An idler gear in a robot's wrist runs on this fixed pin, between two gears 108 mm away on opposite sides, in oil and at up to 3,200 rpm. The pin stands on a flat floor with a 24 mm pilot bore 6.5 mm deep and four M5 threads on a 48 mm circle; measured up from that floor, the gear's double-row bearing, 20 × 42 × 16 mm, sits from 14 to 30 mm and must be held on the pin, the gear's 54 mm hub comes down to 12 mm, and a cover closes the space at 38 mm. At peak torque the teeth push the bearing sideways with 1.7 kN and tilt it with 37 N m, and with two pins to a robot 600 are needed a year.

Tilt loads this pin more than side force does. At the step under the bearing, 1.67 kN on an 8 mm lever gives 13 N m, square to the 37 N m of tilt. Together they make 39 N m, or about 50 MPa in the 20 mm seat. Tempered 42CrMo4 bar carries that as turned, so nothing needs hardening afterwards.

Pin and flange are one piece, because a pressed-in pin could work loose under a tilt that reverses. The flange is 64 mm across and 6 mm thick. With 5 mm screw heads on it, 1 mm is left under the gear's hub.

A 25 mm shoulder lifts the bearing to 14 mm, and a circlip groove at 30 mm holds it from above. The pilot is 23.98 mm across and 6 mm long, so it centres the pin without touching the bottom of its bore.

The part in FreeCAD (millimetres):

```python
"""Idler pin. The floor that it stands on is at z = 106, and the pin points up along z."""

import math
import FreeCAD as App
import Part
from FreeCAD import Vector

SNUG = 0.004  # K6 or j6 at a bearing ring that stands still and is held both ways
CLEAR = {3: 3.4, 4: 4.5, 5: 5.5, 6: 6.6, 8: 9, 10: 11, 12: 13.5, 16: 17.5}
CIRCLIP = {20: (19, 1.2, 4, 2.6), 40: (38.8, 1.5, 0, 2.3)}  # DIN 471, and the lugless ring SW 40: groove, thickness, lug, back


def polar(radius, angle):
    return radius * math.cos(math.radians(angle)), radius * math.sin(math.radians(angle))


def bolt_circle(d, count):
    return [polar(d / 2, 180 / count + 360 * k / count) for k in range(count)]


def turn(profile):
    """Revolves (radius, height) about the frame's z."""
    points = [Vector(r, 0, z) for r, z in profile]
    face = Part.Face(Part.makePolygon(points + points[:1]))
    return face.revolve(Vector(0, 0, 0), Vector(0, 0, 1), 360)


def ring(outer, low, high, edge=0.5):
    """The outside of a plain ring or disc with its edges broken."""
    b = outer / 2
    return [(b - edge, low), (b, low + edge), (b, high - edge), (b - edge, high)]


SEAL = (25, 35, 7)
POCKET_FLOOR = 106
CHEEK_FACE = 138
IDLER_PILOT, IDLER_FLANGE, IDLER_SCREWS = (24, 6), 64, bolt_circle(48, 4)


def groove(root, low, high, d):
    outside = Part.makeCylinder(d / 2 + 1, high - low, Vector(0, 0, low))
    return outside.cut(Part.makeCylinder(root / 2, high - low, Vector(0, 0, low)))


HUB_FIT = 0.02
CARTRIDGE_COLLAR = 6
CARTRIDGE_BACK = POCKET_FLOOR + CARTRIDGE_COLLAR
TRAIN_TOP = CHEEK_FACE - 2
BODY_D = SEAL[0]
IDLER_PIN_D = 20
IDLER_PIN_START = POCKET_FLOOR - IDLER_PILOT[1]
IDLER_PIN_END = TRAIN_TOP + 3.5
IDLER_BEARING = (20, 42, 16)  # 3004, whose two rows keep the idler from tilting
IDLER_SEAT = TRAIN_TOP - IDLER_BEARING[2]

IDLER_PIN_PROFILE = [(0, IDLER_PIN_START), *ring(IDLER_PILOT[0] - HUB_FIT, IDLER_PIN_START, POCKET_FLOOR)[:2], ((IDLER_PILOT[0] - HUB_FIT) / 2, POCKET_FLOOR),
                     *ring(IDLER_FLANGE, POCKET_FLOOR, CARTRIDGE_BACK), (BODY_D / 2, CARTRIDGE_BACK),
                     (BODY_D / 2, IDLER_SEAT), (10 + SNUG / 2, IDLER_SEAT), (10 + SNUG / 2, IDLER_PIN_END - 0.7), (9.3, IDLER_PIN_END), (0, IDLER_PIN_END)]

pin = turn(IDLER_PIN_PROFILE)
root, thickness = CIRCLIP[IDLER_PIN_D][:2]
pin = pin.cut(groove(root, TRAIN_TOP, TRAIN_TOP + thickness + 0.1, IDLER_PIN_D))
for x, y in IDLER_SCREWS:
    pin = pin.cut(Part.makeCylinder(CLEAR[5] / 2, CARTRIDGE_COLLAR + 2, Vector(x, y, POCKET_FLOOR - 1)))

result = pin
Part.show(result)
```
